Please design the right-hand length of the top front beam in a leaning machine frame. It carries the upper guide of a travelling gantry.

Measure from its left end. There it butts against the longer left-hand length, which will copy your section. At 2,918.4 mm it meets the flat side of an end post. Posts 101.6 mm square stand under it, centred at 0, 1,165 and 2,260 mm. The frame behind holds the joined beam firmly 1,065 mm to the left of the datum, at 1,165 mm and at the end post.

A guide seat 76.2 mm wide is welded along the front face, centred 158 mm above the lower edge. The gantry can press 3.6 kN down onto the posts and 1.3 kN backwards. Backward bending should stay below 0.3 mm. Indoor workshop, painted frame. 25 a year.

The seat's upper edge lies 158 + 38 = 196 mm above the beam's lower edge, so I need a face about 200 mm high. A 203.2 x 101.6 x 6.35 mm box section in S235 gives that, though the seat's last 6 mm lie over its rounded corner. Its 101.6 mm depth also matches the posts, so the faces line up for welding.

The backward load bends it the weak way, where I = 6.35e6 mm⁴ with the rounded corners. Over the longest span, 2,230 mm across the joint, 1.3 kN gives 1,300 x 2,230³ / (48 x 210,000 x 6.35e6) = 0.23 mm, even without help from the post at the joint. The downward load acts on the deep side and on shorter spans, so it matters less.

The beam is sawn square at both ends to 2,918.4 mm. It has no holes: everything on it is welded, and it is painted with the frame. Stock section needs no tooling, which suits 25 a year.

The part in CadQuery (millimetres):

```python
"""Short top beam.

x runs from its left end, y up its 203.2 mm face and z toward the front. The origin is in the middle of the section, so the lower edge is y = -101.6.
"""

import cadquery as cq

QUARTER = 6.35
POST = 101.6
BEAM_TUBE = (203.2, POST, QUARTER)
GRID_L = 2130
RIGHT = 7280
SPLICE = 2 * GRID_L  # long members are butt-welded here, since stock is 6 m long
INNER_RIGHT = RIGHT - POST


def tube(section, length):
    """Box section along x from 0."""
    width, height, wall = section
    bore = (
        cq.Workplane("YZ")
        .rect(width - 2 * wall, height - 2 * wall)
        .extrude(length)
        .edges("|X")
        .fillet(wall)
    )
    return (
        cq.Workplane("YZ")
        .rect(width, height)
        .extrude(length)
        .edges("|X")
        .fillet(2 * wall)
        .cut(bore)
    )


result = tube(BEAM_TUBE, INNER_RIGHT - SPLICE)
```
